A servo motor's rotor core is built from thin sheets on a shaft, with magnets bonded round it. This is one sheet. Datum: shaft axis, angles from the shaft's keyway.

- Core length 110 mm, in two halves. Each half carries eight magnets of 42° arc, seated at radius 31 mm. The two rows stand 7.5° apart, to cancel cogging.
- Shaft seat 30 mm; keyway 4 mm wide, floor 13.2 mm from the axis. The core must sit tight at 27 N m, both ways.
- The magnets must be spaced evenly while their glue sets.
- The sheets of each half must hold together before they go on the shaft.
- End rings leave 0.5 mm of depth inside radius 25.
- 4.4 million a year.

At 4.4 million a year the sheet comes from a progressive die, in 0.5 mm electrical steel. One shape serves both rows: the magnet positions are turned 3.75° from the keyway's tab, so a sheet turned over puts them 3.75° to the other side, and the rows end up 7.5° apart.

The bore is 29.96 mm, 0.04 under the shaft, so the heated packs shrink on and grip; the 3.95 mm tab sets the angle. Eight ribs stand 1 mm out of the 62 mm rim. Neighbouring magnets leave 1.6 mm between them there, and a rib of 1.4 mm spaces them.

Four 3 mm pegs at radius 23, pushed out by 0.25 mm, press into the pits of the next sheet. With one pack turned over, pits meet pits in the middle, and the last pegs point outward into the end rings' 0.5 mm of room.

The part in FreeCAD (millimetres):

```python
"""Rotor lamination."""

import FreeCAD as App
import Part
from FreeCAD import Vector

SHEET = 0.5
POLES, SKEW, CORE_D, RIB_W, RIB_H = 8, 7.5, 62, 1.4, 1
INTERLOCK_D, INTERLOCK_H, INTERLOCK_R, INTERLOCK_FIT = 3, 0.25, 23, 0.02  # four pegs, each pressed into a pit of the next sheet
SHRINK_FIT = 0.04  # of packs and balance rings on the shaft
CORE_SEAT_D = 30
KEYWAY_W, KEYWAY_FLOOR = 4, 13.2  # for the rotor sheets
ROTOR_BORE, TAB_W, TAB_Y = CORE_SEAT_D - SHRINK_FIT, KEYWAY_W - 0.05, KEYWAY_FLOOR + 0.3
POLE_ANGLE = 90 + SKEW / 2  # off the tab by half the skew, so that a sheet turned over gives the second row


def rounded_block(x, length, width, radius):
    """Block of sheet thickness from x outwards, centred on the X axis, with rounded corners."""
    block = Part.makeBox(length, width, SHEET, Vector(x, -width / 2, 0))
    return block.makeFillet(radius, [e for e in block.Edges if e.BoundBox.ZLength > SHEET / 2])


def polar(shape, count, start=0):
    """Copies of a shape, evenly spaced around the Z axis."""
    return [shape.rotated(Vector(0, 0, 0), Vector(0, 0, 1), start + i * 360 / count) for i in range(count)]


rib = rounded_block(CORE_D / 2 - RIB_H, 2 * RIB_H, RIB_W, 0.3)  # spaces the magnets
core = Part.makeCylinder(CORE_D / 2, SHEET).multiFuse(polar(rib, POLES))
core = core.rotated(Vector(0, 0, 0), Vector(0, 0, 1), POLE_ANGLE + 180 / POLES)

tab = rounded_block(TAB_Y, KEYWAY_W, TAB_W, 0.3)  # tab in the shaft's keyway
bore = Part.makeCylinder(ROTOR_BORE / 2, SHEET).cut(tab)
bore = bore.rotated(Vector(0, 0, 0), Vector(0, 0, 1), 90)
lamination = core.cut(bore)

peg = Part.makeCylinder((INTERLOCK_D + INTERLOCK_FIT) / 2, SHEET + INTERLOCK_H, Vector(INTERLOCK_R, 0, 0))
pit = Part.makeCylinder(INTERLOCK_D / 2, INTERLOCK_H, Vector(INTERLOCK_R, 0, 0))
lamination = lamination.multiFuse(polar(peg, 4, 45)).removeSplitter()
lamination = lamination.cut(polar(pit, 4, 45))

result = lamination
Part.show(result)
```
